- Rides on a carriage and guides the rear of a 12 mm quill, which two springs push forward against a workpiece.
- Datum: centre of the carriage's top, 64 long x 48 wide; x forward, in mm.
- Carriage: four M4 threads at x ±13, y ±18; two 3 mm dowels at x 0, y ±19.
- Quill axis: y 0, 9.5 above the top. It slides up to 88 mm through the holder, in a bought bush 16 across and 8 long.
- A second bush, in a fixed plate, has its centre 126 ahead when the carriage is back and 40 ahead when it is forward.
- Springs: 13 across, at y ±17.5, axes 16.5 above the top. Their rear posts are at x -37; they need 65 between posts at rest. Together they pull up to 44 N. The posts have M4 threads 7 long and hold the springs' axes 7.5 above their seats. The rear posts stand on a yoke on the quill's end, which the springs draw against the holder's rear end at rest.
- Cover roof: 29 above the top.
- 120 a year.

How steady the quill is depends on the distance between the centres of its two bushes. I put this one at the holder's rear end, so 68 mm remain with the carriage fully forward. At the front end only 12 mm would remain. The rest of the bore is 13 mm and never touches the quill.

The shape follows from the springs. A 9 mm plate covers the carriage, and a 21 mm wide rib, 21.7 mm high, carries the bore. The springs lie on the shelves beside it, 0.5 mm from the rib and 1 mm above the plate. The M4 heads are sunk 4.4 mm so that the springs pass over them.

Threaded holes for the front spring posts are at x 28, which gives the 65 mm. Two blind holes take the carriage's dowels.

It is milled from 6061 and anodised. The thinnest wall, 1.5 mm under the bush, rests on the carriage.

The model, in CadQuery:

```python
"""Quill holder."""

import cadquery as cq

PLATE_T = 8
BLOCK_AT = 43
BLOCK_T = 15
BUFFER_H = 4
NUT_FLANGE_T = 10
CARRIAGE_L = 64
CARRIAGE_W = 48
CARRIAGE_TOP = 28
CARRIAGE_HOLES = [(x, y) for x in (-13, 13) for y in (-18, 18)]
CARRIAGE_DOWELS = [(0, -19), (0, 19)]
RAIL_AT = BLOCK_AT + BLOCK_T + BUFFER_H
HOME = RAIL_AT + NUT_FLANGE_T
AXIS_Z = 285
TAIL_Z = 247.5
QUILL_Z = AXIS_Z - TAIL_Z
YOKE_T = 10
QUILL_D = 12
BUSH_D = 16
QUILL_HOLDER_T, QUILL_HOLDER_H, QUILL_RIB = 9, 21.7, 21
ANCHOR_Y = 17.5
ANCHOR_X = (HOME - YOKE_T / 2, HOME + CARRIAGE_L - 4)
CLEARANCE = {3: 3.4, 4: 4.5, 5: 5.5, 6: 6.6}
COUNTERBORE = {3: 6, 4: 8, 5: 10, 6: 11}
SINK = {3: 3.5, 4: 4.4, 5: 5.7, 6: 6.5}  # heads just under the face
SLIP = 0.02
LEAD_IN = 0.4

HOLDER_ANCHORS = [(ANCHOR_X[1] - HOME - CARRIAGE_L / 2, y) for y in (-ANCHOR_Y, ANCHOR_Y)]


def quill_section(length):
    """A plate with a rib for the quill; a spring lies on each side of it."""
    on_base = (True, True, False)
    rib = cq.Workplane("XY").box(length, QUILL_RIB, QUILL_HOLDER_H, centered=on_base)
    return (
        cq.Workplane("XY")
        .box(length, CARRIAGE_W, QUILL_HOLDER_T, centered=on_base)
        .union(rib)
    )


def carriage_fixing(body, thickness, sink):
    """Four screws and two dowels hold whatever stands on a carriage."""
    top = cq.Workplane("XY", origin=(0, 0, thickness))
    underside = cq.Workplane("XY")
    dowel_d = 3 + SLIP
    return (
        body.copyWorkplane(top)
        .pushPoints(CARRIAGE_HOLES)
        .cboreHole(CLEARANCE[4], COUNTERBORE[4], sink)
        # Blind dowel holes, drilled a little deeper.
        .copyWorkplane(underside)
        .pushPoints(CARRIAGE_DOWELS)
        .circle(dowel_d / 2)
        .cutBlind(5)
        .copyWorkplane(underside)
        .pushPoints(CARRIAGE_DOWELS)
        .circle((round(dowel_d) - 0.2) / 2)
        .cutBlind(5 + 1)
    )


def make_quill_holder():
    """The quill runs right through it, in a bush at its rear end, and in a second bush in the front plate."""
    mouth = cq.Workplane("YZ", origin=(-CARRIAGE_L / 2, 0, QUILL_Z - CARRIAGE_TOP))
    top = cq.Workplane("XY", origin=(0, 0, QUILL_HOLDER_T))
    holder = carriage_fixing(quill_section(CARRIAGE_L), QUILL_HOLDER_T, SINK[4])
    return (
        holder.copyWorkplane(mouth)
        .circle((QUILL_D + 1) / 2)
        .cutBlind(CARRIAGE_L)
        # A bore that fits, with its lead-in.
        .copyWorkplane(mouth)
        .circle(BUSH_D / 2)
        .cutBlind(PLATE_T)
        .faces("<X")
        .edges("%CIRCLE")
        .chamfer(LEAD_IN)
        .copyWorkplane(top)
        .pushPoints(HOLDER_ANCHORS)
        .hole(4, QUILL_HOLDER_T)
    )


result = make_quill_holder()
```
